A 60 mm servo motor lies inside a robot's forearm and drives the wrist by a toothed belt, 325 mm from shaft to shaft. We need the piece that mounts it and lets the belt be tightened. Datum: the motor's axis, u along the forearm toward the wrist, v up. The motor has a 50 mm pilot, 3 high, and a 7 mm flange with four 5.5 mm holes on a 70 circle. It hangs through a 70 mm square opening, from a milled seat 104 x 72. The belt leaves at 11 degrees above u, its two runs about 41 apart, and its near edge is 14.5 above the seat. Belt pull is about 100 N. The belt room is dry and covered. Build rate: 400 a year.

A flat plate between motor and casting is enough, and sliding it tightens the belt, so no idler is needed. I laser-cut it from 5 mm S235, 100 x 66 mm, and zinc plate it. On the 104 x 72 seat that leaves 2 mm at each end.

Four slots, 5.5 mm wide, let it slide 1.5 mm either way along the forearm. They stand 42 mm to each side of the axis, at v = -5 and +16. On the wrist's side that places them between the belt's two runs, so a key reaches the screws with the belt on. Four M5 screws at about 6 kN hold 4 × 6 kN × 0.15 = 3.6 kN by friction, far above the belt's 100 N.

The motor's pilot sits in a 50.3 mm hole. Its four screws come from the motor's side into M5 threads in the plate: 7 mm of flange and 5 mm of plate take an M5 x 12 that ends flush under the belt.

The model, in CadQuery:

```python
"""J5 motor plate. Drawn from the wrist's centre, with u along +Y and v along +Z: the motor's axis lies at y = -319, z = -62, the seat at x = -86, and the belt's side looks to -X."""

import math
import cadquery as cq


def polar(r, angle, centre=(0, 0)):
    return (centre[0] + r * math.cos(math.radians(angle)), centre[1] + r * math.sin(math.radians(angle)))


CLEAR = {3: 3.4, 4: 4.5, 5: 5.5, 6: 6.6, 8: 9, 10: 11, 12: 13.5, 16: 18}
J5_MOTOR_PILOT, J5_MOTOR_PCD, J5_MOTOR_SCREW = 50, 70, 5
BELT_CENTRES = 325
BELT_WAY = 191
J5_MOTOR_AT = polar(BELT_CENTRES, BELT_WAY)
BELT_FLOOR = -86
J5_PLATE_T, J5_PLATE_SCREWS = 5, [(-42, -5), (42, -5), (-42, 16), (42, 16)]  # from the motor's axis, clear of the belt

result = (
    cq.Workplane("YZ", origin=(BELT_FLOOR - J5_PLATE_T, *J5_MOTOR_AT))
    .rect(100, 66)
    .extrude(J5_PLATE_T)
    .edges("|X")
    .fillet(16)
    # motor's pilot
    .pushPoints([(0, 0)])
    .circle((J5_MOTOR_PILOT + 0.3) / 2)
    .cutBlind(J5_PLATE_T)
    # the slots set the belt's tension
    .pushPoints(J5_PLATE_SCREWS)
    .slot2D(3 + CLEAR[5], CLEAR[5])
    .cutBlind(J5_PLATE_T)
    # motor screws
    .polarArray(J5_MOTOR_PCD / 2, 45, 360, 4)
    .circle(J5_MOTOR_SCREW / 2)
    .cutBlind(J5_PLATE_T)
)
```
